A wheel hub of an off-road robot needs a disc that carries the rim, six to a robot and 600 a year. It is welded to a steel sleeve of 34 mm diameter, which offers a seat 13 mm long behind the rim. The rim bears on the disc's outer face and is held by five M8 x 25 bolts, equally spaced on a 98 mm circle, with 13 mm hexagon heads behind the disc, 5.3 mm high. Besides the disc, each bolt passes 6.08 mm of rim, a 1.6 mm washer and a 9.2 mm lock nut. A gearbox stands 19 mm behind the rim's face. Peak torque is 50 N m; a sideways skid adds 555 N at 167 mm radius.

Torque is the small load here: 50 / 0.049 / 5 = 204 N a bolt. The skid's 93 N m tries to tilt the disc on its sleeve, and puts about 100 N on each millimetre at the peak of the weld ring. I use S355 plate, 6.35 mm thick, laser-cut: it is stiff, it welds well and it needs no tooling.

That thickness makes a bolted stack of 23.2 mm, so the 25 mm bolts pass fully through their lock nuts. The bolt heads end 11.7 mm behind the rim's face, clear of the gearbox. The outside diameter is 116 mm, which leaves 1.5 mm of plate beyond the heads' corners. The 34.6 mm bore slips over the sleeve before welding, and the 9 mm bolt holes take up the small error in centring that this allows.

The model, in CadQuery:

```python
"""Hub flange."""

import cadquery as cq

BOLTS, BOLT_CIRCLE, BOLT_HOLE = 5, 98, 9
HUB_SEAT_D = 34
FLANGE_D, FLANGE_T, FLANGE_PLAY = 116, 6.35, 0.6

result = (
    cq.Workplane("XY")
    .circle(FLANGE_D / 2)
    .circle((HUB_SEAT_D + FLANGE_PLAY) / 2)
    .polarArray(BOLT_CIRCLE / 2, 180 / BOLTS, 360, BOLTS)
    .circle(BOLT_HOLE / 2)
    .extrude(FLANGE_T)
)
```
